For syringe work, a robot closes its oven with a small adaptor. This part is the adaptor's top: it holds the septum, guides the needle and lets the robot carry the adaptor. The datum is the shoulder of the adaptor's lower half.

- From the shoulder, 8 mm across, an M6 stud rises 5 mm, with a 2 mm hole through it.
- A pre-pierced septum, 5 mm across and 4 mm thick, lies on the stud and must be squeezed by 10 to 20 %.
- The needle is 0.8 mm thick. Its guide, with a flat 4 mm nose, comes to rest on top.
- The gripper has an 8.1 mm bore, 13 mm deep, with four sprung 3 mm balls 8 mm above its mouth. The mouth can come no lower than 9 mm.
- The septum is changed by hand.
- 150 a year.

Screwed on and off at each septum change, and gripped by hard balls, this part should be steel. It is turned from 303 stainless bar and parted off, then drilled from the top.

The M6 thread is 6.5 mm deep and ends in a 5 mm pocket whose roof is 8.4 mm above the shoulder. With the shoulders together, 3.4 mm remain for a 4 mm septum. It is squeezed by 15 %, however hard the head is tightened.

A 1.6 mm bore leads the needle, and a 45° funnel opens it to 3.2 mm at the top. Round it, a flat ring out to 6.4 mm carries the guide's nose.

Outside, the head is 8 mm thick. A 5 mm groove with 45° flanks lies 17.75 mm up, where the balls snap in. The gripper's mouth then stands at 9.75 mm, just above its limit. The part is 22 mm tall, so 12.25 mm enter the gripper.

A smooth outside would give fingers nothing to turn the head by when the septum is changed. A straight knurl of 32 grooves, 0.3 mm deep, therefore runs from 1 to 8 mm above the shoulder. It ends 1.75 mm below the gripper's mouth and leaves 0.7 mm of wall round the thread. It is cut, not rolled, so that it stays within 8 mm across.

The adaptor's lower half is as smooth, and would turn with the head. Its designer is asked for the same knurl from 1 to 5 mm below the shoulder.

The part in CadQuery (millimetres):

```python
"""Adaptor head. Screws on to the adaptor and squeezes the septum. The shoulder that it meets is at z = 12."""

import math
import cadquery as cq

ADAPTOR_JOINT = 12
ADAPTOR_H = 34


def knob(top):
    """The top that the gripper takes; its balls snap into the upper groove."""
    return [(2.5, top - 9), (4, top - 7.5), (4, top - 6.5), (2.5, top - 5), (2.5, top - 3.5), (4, top - 2), (4, top - 0.8), (3.2, top)]


low = ADAPTOR_JOINT
head = (
    cq.Workplane("XZ")
    .polyline([(3, low), (4, low), (4, low + 10), (2.5, low + 11.5), *knob(ADAPTOR_H), (1.6, ADAPTOR_H), (0.8, ADAPTOR_H - 0.8), (0.8, low + 8.4), (2.5, low + 8.4), (2.5, low + 6.5), (3, low + 6.5)])
    .close()
    .revolve(360, (0, 0), (0, 1))
)

# a straight knurl for fingers, 0.3 deep, below the gripper's mouth
knurl = (
    cq.Workplane("XY", origin=(0, 0, low + 1))
    .polarArray(4, 0, 360, 32)
    .polygon(4, 0.42 * math.sqrt(2))
    .extrude(7)
)

result = head.cut(knurl)
```
